In a robot's wrist drive a belt of 3 mm pitch (HTD), 12 mm wide, comes from a flanged 16-tooth motor pulley and must turn a countershaft six times slower, with up to 7.7 N m. The wheel is carried by a flange on that shaft, 57.96 mm in diameter and 3 thick, with six clearance holes for M4 button screws on a 51 mm circle; measured from the flange's lower face, the belt's middle lies 2.5 mm below, a fixed bearing housing of 41 mm diameter reaches up to 1 mm below, the casting's floor is 15.5 below and another belt runs 7 above. Around the shaft a space of 100 mm diameter is free, and 1,500 wheels are needed a year.

Six times 16 is 96 teeth, which at 3 mm pitch gives 90.9 mm over the tips and fits the 100 mm space. Toothed 6061 bar can be bought, so the wheel is a slice of it, turned inside.

The belt's middle lies below the flange, beside the bearing housing. The wheel therefore hangs down round the housing, with a 43 mm bore that clears it by 1 mm all round. It is 14 mm wide, 1 more than the belt on each side, and needs no flanges because the motor pulley guides the belt.

A 58 mm seat in the top centres it on the shaft's flange. Above that a 62 mm recess clears the screw heads, which stand slightly past the flange's edge. Six M4 threads run right through 9.5 mm of metal. At the peak each screw's share is 7.7 / 0.0255 / 6 = 50 N, which friction carries.

CAD program (CadQuery, mm):

```python
"""Counter wheel. The lower face of the shaft's flange lies at z = 25.5."""

import math
import cadquery as cq

LEAD_IN = 0.5


class HTD_3M:
    pitch = 3
    land = 0.38
    groove = 1.9
    deep = 1.3
    flare = 12
    tip = 0.3


class MOTOR_BELT:
    form = HTD_3M
    driven = 96


WHEEL_Z = (16, 30)
WHEEL_BORE = 43
WHEEL_CIRCLE = 51
WHEEL_RECESS, WHEEL_RECESS_Z = 62, 27.5  # clears the heads of its screws
DISC_D, DISC_Z = 58, (25.5, 28.5)  # the shaft's flange, which centres the wheel and is screwed to it


def polar(r, angle):
    return r * math.cos(math.radians(angle)), r * math.sin(math.radians(angle))


def pitch_r(form, teeth):
    return teeth * form.pitch / math.tau


def tip_d(form, teeth):
    return round(2 * (pitch_r(form, teeth) - form.land), 2)


def turned(p, angle):
    c, s = polar(1, angle)
    return p.x * c - p.y * s, p.x * s + p.y * c


def toothed(form, teeth, z0, z1, start=180.0):
    """A toothed pulley, with a groove at the starting angle."""
    rim, root = tip_d(form, teeth) / 2, form.groove / 2
    along, inward = cq.Vector(*polar(1, form.flare)), cq.Vector(*polar(1, form.flare + 90))
    middle = cq.Vector(rim - form.deep + root, 0)
    offset = middle.dot(inward) + root + form.tip
    corner = inward * offset + along * math.sqrt((rim - form.tip) ** 2 - offset**2)  # centre of the tip's radius
    flank = [
        middle + inward * root,
        corner - inward * form.tip,
        corner + (corner.normalized() - inward).normalized() * form.tip,
        corner.normalized() * rim,
    ]
    groove = [
        *[cq.Vector(p.x, -p.y) for p in flank[::-1]],
        cq.Vector(rim - form.deep, 0),
        *flank,
        cq.Vector(*polar(rim, 180 / teeth)),
    ]
    points = [[turned(p, start + 360 * k / teeth) for p in groove] for k in range(teeth)]

    outline = cq.Workplane("XY", origin=(0, 0, z0)).moveTo(*points[0][0])
    for p, following in zip(points, [*points[1:], points[0]]):
        outline = (
            outline.threePointArc(p[1], p[2])
            .lineTo(*p[3])
            .threePointArc(p[4], p[5])
            .lineTo(*p[6])
            .threePointArc(p[7], p[8])
            .threePointArc(p[9], following[0])
        )
    return outline.close().extrude(z1 - z0)


# the bore, the seat of the flange with its lead-in, and the recess
opening = (
    cq.Workplane("XZ")
    .polyline([
        (0, WHEEL_Z[0]),
        (WHEEL_BORE / 2, WHEEL_Z[0]),
        (WHEEL_BORE / 2, DISC_Z[0]),
        (DISC_D / 2, DISC_Z[0]),
        (DISC_D / 2, WHEEL_RECESS_Z - LEAD_IN),
        (DISC_D / 2 + LEAD_IN, WHEEL_RECESS_Z),
        (WHEEL_RECESS / 2, WHEEL_RECESS_Z),
        (WHEEL_RECESS / 2, WHEEL_Z[1]),
        (0, WHEEL_Z[1]),
    ])
    .close()
    .revolve(360, (0, 0), (0, 1))
)

screw_holes = (
    cq.Workplane("XY", origin=(0, 0, WHEEL_Z[0]))
    .polarArray(WHEEL_CIRCLE / 2, 0, 360, 6)
    .circle(4 / 2)
    .extrude(DISC_Z[0] - WHEEL_Z[0])
)

wheel = toothed(MOTOR_BELT.form, MOTOR_BELT.driven, *WHEEL_Z).cut(opening).cut(screw_holes)

result = wheel
```
